A spraying drone stands on tube legs. This bracket holds the rear right leg under the flat underside of its hinge housing.

Datum: where the leg's centre line meets the plane of that underside, 7 mm beyond the housing's edge. Seen from below, x points right and y up.
- The housing backs the bracket only below y = -7 mm. Its underside is flat up to x = -31 mm, and from there rises away at 5°.
- Three M6 bolts come down through the housing at (-61, -65), (-56, -31) and (-85, -28) mm.
- The leg is a 28 mm tube. Going down, it leans 27° from square to the underside, toward a direction 29° from x to y.
- The tube ends 12 mm short of the underside. An M5 bolt crosses it 63 mm down the leg, 54° from x toward y in this view.
- A hard landing pushes 955 N up the leg.
- Fertiliser, mud and daily hosing.
- 30,000 a year.

The seat and the leg meet at a skew angle, with the bolts all to one side. At 30,000 a year a die-casting in A380 gives that shape directly, and only the holes need machining. Paint keeps fertiliser off.

The die opens along the leg, so the socket can be cored from both ends and then bored to 28.2 mm. The socket reaches 76 mm down, which leaves 13 mm beyond the cross bolt. Its outside is 35 mm at the mouth and widens toward the flange as draft.

The tube stops short of the housing, so the M5 bolt carries the landing load. On two walls of about 3.6 mm that is 955 / (2 x 5 x 3.6) = 27 MPa.

The flange is 5 mm thick with 6.6 mm holes. Two ribs, 6 mm thick at their far ends under the flange and drafted to 2.8 mm at their feet on the socket, run from the socket to either side of the bolt group, because the flange alone would bend between leg and bolts.

The part in CadQuery (millimetres):

```python
"""Leg bracket rear right. The origin is the datum, but z runs up the leg, not square to the underside, and x points inboard."""

import math
import cadquery as cq

DRAFT = math.tan(math.radians(1.2))
CLEAR = {3: 3.4, 4: 4.5, 5: 5.5, 6: 6.6, 8: 9}
HINGE = (272, 217, 590)
BEAM_TILT = 12.5
SWEEP = 38
DIHEDRAL = 5
BEAM_H = 70
CHEEK_T = 4
CORNER_BOLTS = ((-73, 38), (-68, 72), (-97, 75))
HOOP_D = 28
HOOP_Y, HOOP_LEAN, LEG_RAKE = 240, 10.5, 12
HOOP_END = (425, 104)
LEG_SOCKET = 76
LEG_BOLT = 63
LEG_FLANGE_T = 5
LEG_FLANGE = [(-78, 24), (-50, 20), (4, 76), (0, 118), (-40, 118), (-108, 94), (-108, 62)]
LEG_RIBS = [(-53, 28), (-92, 91)]
ROOT_TAIL = -45
LEG_SOCKET_D, LEG_BORE = 35, HOOP_D + 0.2

X, Y, Z = (1, 0, 0), (0, 1, 0), (0, 0, 1)


def pos(x=0, y=0, z=0):
    return cq.Location((x, y, z))


def rot(axis, angle):
    return cq.Location((0, 0, 0), axis, angle)


def pt(place, x=0, y=0, z=0):
    return cq.Vector(*(place * pos(x, y, z)).toTuple()[0])


def way(place, x=0, y=0, z=1):
    return (pt(place, x, y, z) - pt(place)).normalized()


def corners(points, r, inset=0):
    """Start, middle and end of each rounded corner of a convex, counterclockwise polygon."""
    flat = [cq.Vector(x, y, 0) for x, y in points]
    radius = r - inset
    for k, point in enumerate(flat):
        a = (point - flat[k - 1]).normalized()
        b = (flat[(k + 1) % len(flat)] - point).normalized()
        turn = a.getAngle(b)
        inward = cq.Vector(-a.y - b.y, a.x + b.x, 0).normalized()
        point = point + inward * (inset / math.cos(turn / 2))
        run = radius * math.tan(turn / 2)
        yield point - a * run, point + inward * (radius / math.cos(turn / 2) - radius), point + b * run


def outline(points, r, inset=0):
    """A polygon with rounded corners, drawn in by inset."""
    bends, edges = list(corners(points, r, inset)), []
    for (start, middle, end), following in zip(bends, bends[1:] + bends[:1]):
        edges.append(cq.Edge.makeThreePointArc(start, middle, end))
        edges.append(cq.Edge.makeLine(end, following[0]))
    return cq.Wire.assembleEdges(edges)


def rib(points, t):
    """A flat rib, t thick where it crosses the parting at the top and thinner below."""
    far = max(abs(p[1]) for p in points) + 1
    thin = t / 2 - far * DRAFT
    wedge = (
        cq.Workplane("YZ")
        .polyline([(-t / 2, 0), (t / 2, 0), (thin, -far), (-thin, -far)])
        .close()
        .extrude(300, both=True)
    )
    return cq.Workplane("XZ").polyline(points).close().extrude(t, both=True).intersect(wedge)


# the hinge: z is the fold axis, x runs along the open arm, y points to the lock
hinge = (
    cq.Location(HINGE)
    * rot(Y, BEAM_TILT)
    * rot(Z, 90 - SWEEP)
    * rot(Y, -DIHEDRAL)
    * rot(X, 180)
)
kink = pos(ROOT_TAIL) * rot(Y, DIHEDRAL) * pos(-ROOT_TAIL)

# the underside of the corner's lower cheek, z down
under_corner = hinge * kink.inverse * pos(0, 0, BEAM_H / 2 + CHEEK_T)

# where the leg's centre line meets the underside of its corner: z up the leg, x inboard
hoop = pos(0, HOOP_Y, HOOP_D / 2) * rot(X, 90 + HOOP_LEAN)
raked = hoop * rot(Z, LEG_RAKE)
knee = pt(hoop, *HOOP_END)
up = way(raked, 0, 1, 0)
down = way(under_corner)
foot = knee + up * ((pt(under_corner) - knee).dot(down) / up.dot(down))
inboard = cq.Vector(0, -1, 0)
leg = cq.Location(cq.Plane(foot, inboard - up * inboard.dot(up), up))

corner = leg.inverse * under_corner
top = cq.Plane(corner)

# socket
body = (
    cq.Workplane("XZ")
    .polyline([
        (0, -LEG_SOCKET),
        (LEG_SOCKET_D / 2, -LEG_SOCKET),
        (LEG_SOCKET_D / 2 + (LEG_SOCKET + 15) * DRAFT, 15),
        (0, 15),
    ])
    .close()
    .revolve(360, (0, 0), (0, 1))
)

# ribs
for x, y in LEG_RIBS:
    tip = pt(corner, x, y)
    reach = math.hypot(tip.x, tip.y)
    web = rib([(0, 0), (reach, 0), (reach - 1, tip.z - 47), (15, -92), (0, -92)], 6.5)
    body = body.union(
        web.translate((0, 0, 40)).rotate((0, 0, 0), (0, 0, 1), math.degrees(math.atan2(tip.y, tip.x)))
    )

# trim to the underside of the corner
body = body.intersect(cq.Workplane(top).rect(600, 600).extrude(300))

# flange
drop = LEG_FLANGE_T / way(corner).z
flange = cq.Solid.makeLoft(
    [
        outline(LEG_FLANGE, 10).moved(corner),
        outline(LEG_FLANGE, 10, 0.4).moved(pos(0, 0, drop) * corner),
    ],
    True,
)
body = body.union(cq.Workplane(obj=flange))

# leg bore
bore = cq.Workplane("XY", origin=(0, 0, -LEG_SOCKET)).circle(LEG_BORE / 2).extrude(LEG_SOCKET + 20)

# corner bolts
corner_bolts = (
    cq.Workplane(top)
    .pushPoints(CORNER_BOLTS)
    .circle(CLEAR[6] / 2)
    .extrude(LEG_FLANGE_T + 0.5, both=True)
)

# leg bolt, across the leg, in the hoop's plane
leg_bolt = (
    cq.Workplane(cq.Plane(cq.Vector(0, 0, -LEG_BOLT), cq.Vector(0, 0, 1), way(leg.inverse * raked, 1, 0, 0)))
    .circle(CLEAR[5] / 2)
    .extrude(LEG_SOCKET_D / 2 + 0.5, both=True)
)

result = body.cut(bore).cut(corner_bolts).cut(leg_bolt)
```
